- The cooking top of a wood stove, which also carries the flue hood. 2,000 a year.
- Datum: centre of the underside; front −y.
- Neck below: rim from 164 to 178 mm radius; M6 screws at x = ±148.
- Cooking lid: 176 mm across, 58 mm forward, sealed by a 6 mm rope on an 80 mm radius. It must lift off and centre itself.
- A grate 140 mm wide and 27 mm thick comes out endwise under the lid.
- Flue hood: centred 114 mm behind. Its oblong skirt is 204 x 106 mm inside, long side across, and is cemented on. An M6 tie bolt runs front to back, 43 mm above the plate's face.
- The flue above has about 115 cm² at its narrowest.
- Carries 200 N; underside in smoke at up to 400 °C.

A flat iron top warps if it is thin and unsupported at its edge. This one is 5 mm grey iron, 400 mm across, with a rounded edge turned down 17 mm that stiffens it and hides the neck's rim. It is cast face up in a two-part sand mould, without a core: the lower half shapes the underside, and the upper half the rest, with the lid hole and the smoke way, which both widen upward to let the pattern draw. The screw and tie holes are drilled.

The lid sits in a recess 4 mm deep, with 1.5 mm of play round it. A ring below keeps the seat 5 mm thick. The hole is 148 mm across, so the 140 mm grate comes out.

The hood fits over a collar 24 mm high, leaving 2 mm for cement. The collar's passage is 98 x 88 + π x 44² = 147 cm², so the flue stays the narrowest place. At front and rear the collar rises into ears with 7 mm holes for the tie bolt. The neck's screws are countersunk, so their heads lie flush.

The part in CadQuery (millimetres):

```python
"""Top plate."""

import cadquery as cq

WALL = 5
M6_HOLE = 6.6
SINK_D = 13.5
TOP_T = 5
TOP_R, TOP_DROP, TOP_ROUND, TOP_BOLT_R = 200, 17, 20, 148
LID_R = 88
LID_Y = -58
LID_HOLE_R = 74
LID_RECESS = 4
FLUE_Y = 114
HOOD_R = 58
HOOD_STRAIGHT = 98
TIE_Z = 43
COLLAR_H, COLLAR_WALL, EAR_HOLE = 24, 7, 7


def turned(points, rounds=()):
    """A ring about z from its (r, z) corners; rounds lists (corner, radius)."""
    profile = cq.Sketch().polygon([*points, points[0]])
    for corner, radius in rounds:
        nearest = cq.selectors.NearestToPointSelector((*points[corner], 0))
        profile = profile.vertices(nearest).fillet(radius).reset()
    return cq.Workplane("XZ").placeSketch(profile).revolve(360, (0, 0, 0), (0, 1, 0))


r, collar_r, ear = TOP_R, HOOD_R - WALL - 2, TIE_Z + 11

# Collar with an ear on each long side
ears = (
    cq.Workplane("XZ")
    .polyline([
        (-r, -COLLAR_H), (r, -COLLAR_H), (r, COLLAR_H), (30, COLLAR_H),
        (10, ear), (-10, ear), (-30, COLLAR_H), (-r, COLLAR_H),
    ])
    .close()
    .extrude(r, both=True)
)
collar = (
    cq.Workplane("XY")
    .slot2D(HOOD_STRAIGHT + 2 * collar_r, 2 * collar_r)
    .extrude(ear, taper=1)
    .intersect(ears)
)

# Plate and collar, with a fillet round the collar's foot
top = turned(
    [(0, TOP_T), (r - 0.8, TOP_T), (r, -TOP_DROP), (r - WALL, -TOP_DROP), (r - WALL - 0.6, 0), (0, 0)],
    [(1, TOP_ROUND), (4, TOP_ROUND - WALL)],
)
top = top.union(collar.translate((0, FLUE_Y, TOP_T)))
top = top.edges(
    cq.selectors.BoxSelector(
        (-HOOD_STRAIGHT / 2 - collar_r - 1, FLUE_Y - collar_r - 1, TOP_T - 0.1),
        (HOOD_STRAIGHT / 2 + collar_r + 1, FLUE_Y + collar_r + 1, TOP_T + 0.1),
    )
).fillet(2)

# Flue opening
flue_r = collar_r - COLLAR_WALL
flue = (
    cq.Workplane("XY", origin=(0, FLUE_Y, 0))
    .slot2D(HOOD_STRAIGHT + 2 * flue_r, 2 * flue_r)
    .extrude(ear + TOP_T, taper=-1)
)
top = top.cut(flue)

# Lid seat
seat = TOP_T - LID_RECESS
lid_boss = turned([(0, -LID_RECESS), (LID_R + 5, -LID_RECESS), (LID_R + 12, 0), (0, 0)])
lid_opening = turned(
    [(0, -TOP_T), (LID_HOLE_R, -TOP_T), (LID_HOLE_R + 0.3, seat), (LID_R + 1.5, seat), (LID_R + 2, TOP_T), (0, TOP_T)],
    [(3, 2)],
)
top = top.union(lid_boss.translate((0, LID_Y, 0))).cut(lid_opening.translate((0, LID_Y, 0)))

# Bolt holes and the tie hole through both ears
top = (
    top.copyWorkplane(cq.Workplane("XY", origin=(0, 0, TOP_T)))
    .pushPoints([(-TOP_BOLT_R, 0), (TOP_BOLT_R, 0)])
    .cskHole(M6_HOLE, SINK_D, 90)
)
tie_hole = (
    cq.Workplane("XZ", origin=(0, FLUE_Y, TOP_T + TIE_Z))
    .circle(EAR_HOLE / 2)
    .extrude(HOOD_R, both=True)
)
result = top.cut(tie_hole)
```
